A coil spring inside the nose leg needs a seat at each end. That makes two an aircraft, 60 a year.

The leg's bore is 21.4 mm. The spring is 19 mm outside and 14 inside, and presses with 71 to 190 N. Its upper seat stays put, held by an M4 bolt across the leg; the bolt's axis is 7 mm above the spring's end. The lower seat rides on the top of a sliding tube, 16 mm outside and 12 inside, through 25 mm of travel. It also keeps that tube's top centred in the leg, against about 100 N sideways.

Dust gets in and nobody will grease it. Tell me whether one shape can serve both ends.

One shape can serve both ends, if each end tolerates a feature it doesn't use. I turn it from acetal, which slides dry on the leg's bore.

The body is 21 mm in diameter and 14 mm long. That leaves 0.4 mm of play in the leg. Under the 100 N side load the pressure is 100 / (21 × 14) = 0.34 MPa, so it should wear slowly.

A spigot of 13.4 mm, 8 mm long, centres the spring. At the other end a peg of 11.8 mm, 12 mm long, drops into the sliding tube. The body's shoulder then rests on the tube's rim, at about 2 MPa under 190 N. A 4.1 mm cross hole through the middle of the body, 7 mm from the spring's face, takes the upper seat's bolt. The lower seat has the hole too, and the upper seat has an idle peg.

CAD program (OpenSCAD, mm):

```openscad
// Spring seat.

$fn = 96;

LEG_BORE = 21.4;
SLIDER_D = 16;
SLIDER_WALL = 2;
SEAT_H = 14;
SEAT_SPIGOT = 8;
SEAT_SPIGOT_D = 13.4;
SEAT_PEG = 12;

SEAT_PEG_R = SLIDER_D / 2 - SLIDER_WALL - 0.1;
SEAT_FOOT = [
    [SEAT_PEG_R - 1, -SEAT_PEG],
    [SEAT_PEG_R, 1 - SEAT_PEG],
    [SEAT_PEG_R, 0]
];
SEAT = [
    [LEG_BORE / 2 - 0.7, 0],
    [LEG_BORE / 2 - 0.2, 0.5],
    [LEG_BORE / 2 - 0.2, SEAT_H],
    [SEAT_SPIGOT_D / 2, SEAT_H],
    [SEAT_SPIGOT_D / 2, SEAT_H + SEAT_SPIGOT - 1],
    [SEAT_SPIGOT_D / 2 - 1, SEAT_H + SEAT_SPIGOT]
];
profile = concat([[0, -SEAT_PEG]], SEAT_FOOT, SEAT, [[0, SEAT_H + SEAT_SPIGOT]]);
z = SEAT_H / 2;
d = 4.1;

difference() {
    rotate_extrude()
        polygon(profile);
    translate([0, 0, z])
        rotate([0, 90, 0])
            cylinder(d = d, h = 100, center = true);
}
```
